Without air, the carriage of our linear air bearing stage can still slide along its guide in transit. We need a piece that locks it at one end of its travel. The customer must notice it and take it off before use, working from above.

In mm, x runs inward from the guide's end face and z up from the floor of the recess in the guide's top. Both threads lie on the guide's centreline.

- Guide: M4 thread at x 5, z 0. The recess is 37 wide, and its floor gives way to a pocket at x 10.
- Carriage table: end face at x 19, top at z 17.5, M4 thread in the top at x 26.5.
- End plate: fills the space before x 0, up to z 1.5.

The carriage weighs 1.2 kg and is free only along x. Allow ten times its weight, 120 N, for knocks. 300 a year.

Two threads at different heights, 21.5 mm apart along x, call for a Z. Its foot lies on the guide, its upper leg on the table, and neither covers the other's screw.

It is laser cut from 2 mm 5052-H32, which bends to an inside radius of one thickness, and anodised red so that it is noticed. The 4.5 mm holes are drilled in a jig after bending, so the bends do not shift their spacing.

The strip is 30 mm wide and drops into the 37 mm recess. Its foot starts 0.3 mm from the end plate. The upright stands 3 mm off the table's face, so the 2 mm bend ends 1 mm before the table's edge and the upper leg lies flat.

The two legs' middles are 17.5 mm apart in height. If one end took all the bending across its hole, the stress would be 120 × 17.5 / (25.5 × 2² / 6) = 124 MPa. This alloy yields at about 190 MPa.

CAD program (build123d, mm):

```python
"""Shipping restraint.

x runs from the middle of the guide's length and z from 42.5 below the recess's floor:
the brief's x 0, z 0 is x -126.5, z 42.5 here.
"""

from build123d import *

HEIGHT = 60
LIMIT = 50
CLEAR = {2: 2.4, 2.5: 2.9, 3: 3.4, 4: 4.5, 5: 5.5}


def row(count, pitch, middle=0):
    return [middle + pitch * (i - (count - 1) / 2) for i in range(count)]


def grid(us, vs):
    return [(u, v) for u in us for v in vs]


SEAM = 0.3  # gap between the foot and the end plate
GUIDE_L = 253
GUIDE_TOP = 44
RELIEF = 1.5
RESTRAINT_HOLE, RESTRAINT_Z = (5 - GUIDE_L / 2, 0), GUIDE_TOP - RELIEF  # M4 for the shipping restraint
TABLE = 115
HALF = TABLE / 2
PAYLOAD_HOLES = grid(row(3, 50), row(3, 25))  # M4 x 0.7-6H
RESTRAINT_W, RESTRAINT_T, RESTRAINT_WEB = 30, 2, -LIMIT - HALF - 5
RESTRAINT_SCREWS = [(*RESTRAINT_HOLE, RESTRAINT_Z + RESTRAINT_T), (PAYLOAD_HOLES[0][0] - LIMIT, 0, HEIGHT + RESTRAINT_T)]
RESTRAINT_XS = (SEAM - GUIDE_L / 2, RESTRAINT_SCREWS[1][0] + 7)
DOWN = (Align.CENTER, Align.CENTER, Align.MAX)


def point(axis, level, u, v):
    return {"X": (level, u, v), "Y": (u, level, v), "Z": (u, v, level)}[axis[-1]]


def pad(outline, axis, start, end, mode=Mode.ADD):
    """Sketches an outline and extrudes it between two levels."""
    plane = {"X": Plane.YZ.offset(start), "Y": Plane.XZ.offset(-start), "Z": Plane.XY.offset(start)}[axis]
    with BuildSketch(plane, mode=Mode.PRIVATE) as sketch:
        Polygon(*[corner[:2] for corner in outline], align=None)
        for u, v, r in outline:
            if r:
                fillet(sketch.vertices().sort_by_distance((u, v, 0))[0], r)
    extrude(sketch.sketch, end - start, dir=point(axis, 1, 0, 0), mode=mode)


def drill(places, d, depth):
    with Locations(*places):
        Cylinder(d / 2, depth, align=DOWN, mode=Mode.SUBTRACT)


(toe, tip), web, foot, t = RESTRAINT_XS, RESTRAINT_WEB, RESTRAINT_Z, RESTRAINT_T
section = [(toe, foot, 0), (web + t, foot, 2 * t), (web + t, HEIGHT, t), (tip, HEIGHT, 0),
           (tip, HEIGHT + t, 0), (web, HEIGHT + t, 2 * t), (web, foot + t, t), (toe, foot + t, 0)]
with BuildPart() as restraint:
    pad(section, "Y", *row(2, RESTRAINT_W))
    drill([Pos(place) for place in RESTRAINT_SCREWS], CLEAR[4], t)
    ends = restraint.edges().filter_by(Axis.Z).group_by(Axis.X)
    fillet(ends[0] + ends[-1], t)

result = restraint.part
```
